- This is the front rim of a welded square vacuum chamber. A glass door seals against it through a rubber gasket.
- Datum: the chamber's axis and the flange's front face.
- Behind it, welded vacuum tight: a stainless 304 tube, 356 mm square inside with 8 mm corner radii, wall 5. Its end lies 10 mm behind the front face.
- Gasket: runs on a 372 mm square with 16 mm corner radius. Its foot is 10.8 wide and 6 deep and must be gripped by 0.4 a side. Its shoulders, 14 wide, stand on the front face.
- Load: 14 kN from the glass, spread along the gasket.
- Around it: a cool sheet frame with a 403 mm square opening. A soft lip on its edge reaches 3.8 mm inward and should touch the flange's rim. The hot flange must never touch the frame.
- Needed: 600 a year.

The face must be flat after welding, so the order of work settles this part. The ring is laser cut from 304 plate, like the tube it is welded to, with 2 mm of stock on its front. Once the chamber is welded, face and groove are milled in one set-up.

- **396 mm square outside, 356 inside, 10 thick.** That leaves 3.5 mm of air to the frame, which the lip bridges.
- **Groove 10 wide, 6 deep**, between 362 and 382 mm squares. It grips the 10.8 foot by 0.4 a side. Lands of 3 mm inside and 7 mm outside carry the shoulders.
- **4 mm remains under the groove.** The glass presses with 14,000 / 1,488 = 9.4 N/mm, 5.5 mm outside the tube wall's middle. That bends the 4 mm to about 19 MPa.

The groove's corners are concentric with the bore's, so its width stays constant all round.

The part in FreeCAD (millimetres):

```python
"""Chamber flange."""

import FreeCAD as App
import Part
from FreeCAD import Vector

BORE = 356
BORE_R = 8
WALL = 5
FLANGE = 396
FLANGE_T = 10
BEAD = 372
BEAD_W = 10
GROOVE_DEEP = 6


def corner_r(size):
    """Corner radius of a square that runs parallel to the chamber's bore."""
    return BORE_R + (size - BORE) / 2


def rounded_square(size, radius, height):
    """Square block centred on the Z axis, with rounded upright edges."""
    block = Part.makeBox(size, size, height, Vector(-size / 2, -size / 2, 0))
    uprights = [e for e in block.Edges if e.BoundBox.ZLength > height / 2]
    return block.makeFillet(radius, uprights)


flange = rounded_square(FLANGE, WALL, FLANGE_T).cut(rounded_square(BORE, BORE_R, FLANGE_T))

# the gasket's groove
outer, inner = [
    rounded_square(size, corner_r(size), GROOVE_DEEP)
    for size in (BEAD + BEAD_W, BEAD - BEAD_W)
]
flange = flange.cut(outer.cut(inner))

result = flange.removeSplitter()
Part.show(result)
```
